- Keeps loose cables off a bare spinning shaft inside a robot's forearm. It must not turn.
- The shaft is Ø20 and runs at up to 4,600 rpm.
- Datum: a shoulder in a ring at the rear, whose bore of 25.16 mm is 13 deep. The ring is trapped between a wall and a motor, with 0.1 mm of play.
- In front is a bearing post with a hole of 25.4 mm, fully round from 375 mm on. The bearing's face, which must stay free, is at 389.5 mm.
- A cable may lean on it anywhere with 50 N.
- It goes in from the rear, before the shaft. Dry inside, and every gram on the forearm loads the shoulder.
- Two shafts per robot: 600 a year.

A plain tube is enough: 25 outside, 22 inside and 386 long, from drawn 6061 stock that is only faced and chamfered at the ends. It fits the ring with 0.16 mm of play, which retaining compound fills, and slides into the post's hole with 0.4. The front end needs no fixing, because the hole overlaps it by 11 mm all round and nothing that spins touches it.

The gap to the shaft is 1 mm all round. A cable leaning with 50 N at mid-length bends the tube by 50 × 386³ / (48 × 69,000 × 7,680) = 0.11 mm, so it can't touch. Aluminium is stiff enough for that at a third of steel's weight.

At 386 mm the end stops 3.5 mm short of the bearing. The outer chamfers lead it into ring and post.

CAD program (CadQuery, mm):

```python
"""Shaft guard."""

import cadquery as cq

GUARD_OD = 25
GUARD_ID = 22
GUARD_L = 386

result = (
    cq.Workplane("XY")
    .circle(GUARD_OD / 2)
    .circle(GUARD_ID / 2)
    .extrude(GUARD_L)
    .faces("<Z or >Z")
    .edges(cq.selectors.RadiusNthSelector(1))
    .chamfer(0.6)
    .faces("<Z or >Z")
    .edges(cq.selectors.RadiusNthSelector(0))
    .chamfer(0.3)
)
```
